We need 250 a year of the visible ceiling of a one-person air shower, which hides the wiring under the roof duct and carries the lamp. Measure from its middle, x across and y along the cabin. The walls stand at x = ±395, and button heads 2.2 mm high on them must pass when the ceiling is raised. The door frames end at y = ±680. The visible face lies 20 mm below the duct. M4 threaded posts hang from the duct at x = ±350, y = ±210 and ±620, and end 19 mm below it. The lamp weighs 0.85 kg; its rim is 200 × 600, its body 156 × 556 reaches 14 mm up, and its M4 screws are at x = ±91, y = ±240. A 9 mm wiring loom leaves over the edge at (+x, y = 480) and (−x, y = −480). Cleaners wipe the face with 70% isopropanol.

It has to be wiped and must look flat, so it is 1 mm 304, laser cut through its film, folded and passivated. A tray with 20 mm edges stiffens the large sheet and closes the gap up to the duct. At 780 × 1,356 it leaves 5 mm to each wall, enough for the screw heads, and 2 mm to each door frame.

Sheet and lamp weigh about 9 kg, or 11 N on each of the eight screws. The posts end on the back of the sheet, so tightening doesn't dish it.

The lamp's opening is 157 × 557, half a millimetre clear of its body all round, and the rim covers the cut edge. Four 5.4 holes take M4 clinch nuts for it. Where the loom leaves, a notch 80 long goes right through the fold, so the wires don't rub on a cut edge.

The model, in OpenSCAD:

```openscad
// Ceiling.

$fn = 96;

DEPTH = 1500;
AISLE = 790;
HALF = DEPTH / 2;
LINTEL = 2000;
CEILING = 1980;
T = 1.0;
PLAY = 0.2;  // between sheet edges that meet; sealed with silicone
FRAME_D = 70;
WALL_V = HALF - FRAME_D;
JOINT = 5;
PANEL_V = WALL_V - 2;
CEILING_W = AISLE - 2 * JOINT;  // it passes the screw heads of the wall panels
CEILING_SCREWS = [for (x = [-350, 350], y = [-620, -210, 210, 620]) [x, y]];
LED_W = 200;
LED_L = 600;
LED_RIM = 22;
CABLE_NOTCH = [6, 80];  // right through the fold, so that the cross loom meets no cut edge
LED_SCREWS = [for (x = [-1, 1], y = [-1, 1]) [x * (LED_W / 2 - 9), y * (LED_L / 2 - 60)]];
CROSS_V = 480;
CLEAR_4 = 4.5;
CLINCH_HOLE_4 = 5.4;
eps = 0.01;

function arc(centre, r, from, to, steps = 24) =
    [for (i = [0 : steps])
        let (a = from + (to - from) * i / steps)
        centre + r * [cos(a), sin(a)]];

// Section of a folded sheet: its outer faces meet at the origin, the inside radius is t.
module folded(height, t) {
    bend = [-2 * t, 2 * t];
    polygon(concat(
        [[-3 * t, 0]],
        arc(bend, 2 * t, 270, 360),
        [[0, height], [-t, height]],
        arc(bend, t, 360, 270),
        [[-3 * t, t]]
    ));
}

// A rectangle about the origin, with rounded corners.
module rounded(size, radius) {
    offset(r = radius)
        square([size[0] - 2 * radius, size[1] - 2 * radius], center = true);
}

// Holes along z, reaching so far to each side of their points.
module holes(d, points, reach = 5) {
    for (p = points)
        translate(p) cylinder(d = d, h = 2 * reach, center = true);
}

// A cut-out through the sheet.
module window(size, radius) {
    linear_extrude(6, center = true) rounded(size, radius);
}

// A flange folded up from a plate on z = 0. Its outer face is on y = 0, with the plate towards +y; ears close the corners.
module flange(length, height, t = T, ears = 0) {
    rotate([90, 0, -90])
        linear_extrude(length, center = true) folded(height, t);
    if (ears > 0)
        translate([-length / 2 - ears, 0, 2 * t])
            cube([length + 2 * ears, t, height - 2 * t]);
}

// A plate about the origin with four flanges folded up.
module tray(length, width, height, t = T) {
    bend = 2 * t;
    translate([bend - length / 2, bend - width / 2, 0])
        cube([length - 2 * bend, width - 2 * bend, t]);
    for (a = [0, 180]) {
        rotate(a) translate([0, -width / 2, 0])
            flange(length - 2 * bend, height, t, t - PLAY);
        rotate(a + 90) translate([0, -length / 2, 0])
            flange(width - 2 * bend, height, t, t - PLAY);
    }
}

difference() {
    tray(CEILING_W, 2 * PANEL_V, LINTEL - CEILING);
    window([LED_W - 2 * LED_RIM + 1, LED_L - 2 * LED_RIM + 1], 2);
    holes(CLEAR_4, CEILING_SCREWS);
    holes(CLINCH_HOLE_4, LED_SCREWS);
    for (s = [1, -1])
        translate([s * CEILING_W / 2, s * CROSS_V, -eps])
            linear_extrude(LINTEL - CEILING + 2 * eps) square(CABLE_NOTCH, center = true);
}
```
